This piece gives our wooden rover its character: a friendly space creature with eyes, nose, mouth, ears and antennae. All of it must read without paint or stickers, and we may change the drawing every year. We need 20,000 a year.

Datum: the chin, on the centre line. The plate stands between two side plates whose inner faces are 50 mm apart. They are 2.5 mm thick, and each has an upright window 12.7 × 2.6 mm centred 20.8 mm above the chin. These windows are the plate's only hold. The head's top surface is 30.7 mm above the chin. Below the chin, two posts stand close behind the plate and together span 19.7 mm; their upper ends should be hidden. Nothing may rise more than 45 mm above the chin.

It carries no working load, but children will touch whatever sticks out.

A face that may change every year should need no tool. The laser scores the features and then cuts the outline from 2.5 mm plywood, so a new character is only a new file. The grooves are 0.5 mm wide and 0.3 mm deep, and the burnt line reads dark on pale wood. Spiral eyes, a nose and a toothed mouth are all drawn this way.

The ears also do the holding. A band 12.6 mm high runs across the plate and reaches 8 mm past each side. It goes through the windows and shows 5.5 mm outside them. Its ends are round, which helps them find the opening.

Below the chin a collar of two rings, 24 mm wide, covers the 19.7 mm of posts. The antennae rise to 45 mm above the chin. Each has a stem 3.2 mm wide and an 8.7 mm disc in place of a point. A groove crosses each root, the stem lies at an angle to the grain, and so it is the part most likely to snap.

CAD program (build123d, mm):

```python
"""Face plate."""

import math
from build123d import *

ply = 2.5  # set to the measured thickness of each batch; the mortises follow it
score_w, score_depth = 0.5, 0.3
head_w = 50
face_h = 30.7
chin_r = 8
ear_h, ear_out, ear_up = 12.6, 8, 20.8
collar_w, collar_h, collar_count = 24, 5.1, 2
antenna_x, antenna_w, antenna_l, antenna_angle, antenna_d = 10.9, 3.2, 12, 54, 8.7  # a stem bears 6 N at its ball, and is no handle
eye_x, eye_up, eye_w, eye_h = 13.1, 20.6, 13.6, 14.4
spiral_drop, spiral_radii, spiral_last = 1.4, (1.7, 2.1, 3.2, 3.9, 4.8, 5.4, 6.5), 70
nose_w, nose_h, nose_up = 3.2, 6.5, 11.7
mouth_w, mouth_h, mouth_up, tooth_w = 15.2, 4.2, 7.3, 3.8
MIN_Y = (Align.CENTER, Align.MIN)
SIDES = (-1, 1)


def polar(r, angle):
    return r * math.cos(math.radians(angle)), r * math.sin(math.radians(angle))


def face_scores():
    """The middle lines of the grooves that form eyes, nose and mouth and mark off the collar rings and the antennae."""
    with BuildLine(mode=Mode.PRIVATE) as spiral:
        at = Vector(-eye_x, eye_up - spiral_drop)
        for k, radius in enumerate(spiral_radii):
            start = -90 - 90 * k
            at = CenterArc(at - Vector(polar(radius, start)), radius, start, -90 if radius < spiral_radii[-1] else -spiral_last) @ 1
    with BuildSketch(mode=Mode.PRIVATE) as eye:
        with Locations((-eye_x, eye_up)):
            SlotOverall(eye_h, eye_w, rotation=90)
    with BuildLine(mode=Mode.PRIVATE) as nose:
        Polyline((-nose_w / 2, nose_up), (nose_w / 2, nose_up), (0, nose_up + nose_h), close=True)
    with BuildLine(mode=Mode.PRIVATE) as mouth:
        Line((-mouth_w / 2, mouth_up), (mouth_w / 2, mouth_up))
        lip = ThreePointArc((mouth_w / 2, mouth_up), (0, mouth_up - mouth_h), (-mouth_w / 2, mouth_up))
    teeth = [((x, mouth_up), (x, lip.arc_center.Y - math.sqrt(lip.radius ** 2 - x ** 2))) for x in (-tooth_w, 0, tooth_w)]
    ring_end = collar_w / 2 - collar_h / 2
    rings = [((-ring_end, -k * collar_h), (ring_end, -k * collar_h)) for k in range(collar_count)]
    root_half = antenna_w / 2 / math.sin(math.radians(antenna_angle)) + score_w
    roots = [[(s * antenna_x + k * root_half, face_h + score_w / 2) for k in SIDES] for s in SIDES]
    left_eye = [eye.wire(), spiral.wire()]
    straight = lambda lines: [Wire([Edge.make_line(*ends)]) for ends in lines]
    return {"eyes": left_eye + [w.mirror(Plane.YZ) for w in left_eye], "nose": [nose.wire()], "mouth": [mouth.wire(), *straight(teeth)],
            "collar": straight(rings), "antennae": straight(roots)}


def face_outline():
    """y runs up from the chin."""
    with BuildSketch(mode=Mode.PRIVATE) as outline:
        Rectangle(head_w, face_h, align=MIN_Y)
        fillet(outline.vertices().group_by(Axis.Y)[0], chin_r)
        with Locations((0, ear_up)):
            SlotOverall(head_w + 2 * ear_out, ear_h)
        with Locations(*[(0, -(k + 0.5) * collar_h) for k in range(collar_count)]):
            SlotOverall(collar_w, collar_h + score_w / 2)
        for s in SIDES:
            with Locations(Location((s * antenna_x, face_h), 90 - s * (90 - antenna_angle))):
                Rectangle(2 * antenna_l, antenna_w)
                with Locations((antenna_l, 0)):
                    Circle(antenna_d / 2)
    return outline.sketch


outline, scores = face_outline(), face_scores()
with BuildPart() as face:
    extrude(outline, amount=ply)
    for line in [line for lines in scores.values() for line in lines]:
        with BuildSketch(Plane.XY.offset(ply)):
            if line.is_closed:
                add(Face(line.offset_2d(score_w / 2), [line.offset_2d(-score_w / 2)]))
            elif len(line.edges()) == 1:
                SlotCenterPoint(line @ 0.5, line @ 1, score_w)
            else:
                SlotArc(line, score_w)
        extrude(amount=-score_depth, mode=Mode.SUBTRACT)

result = face.part
```
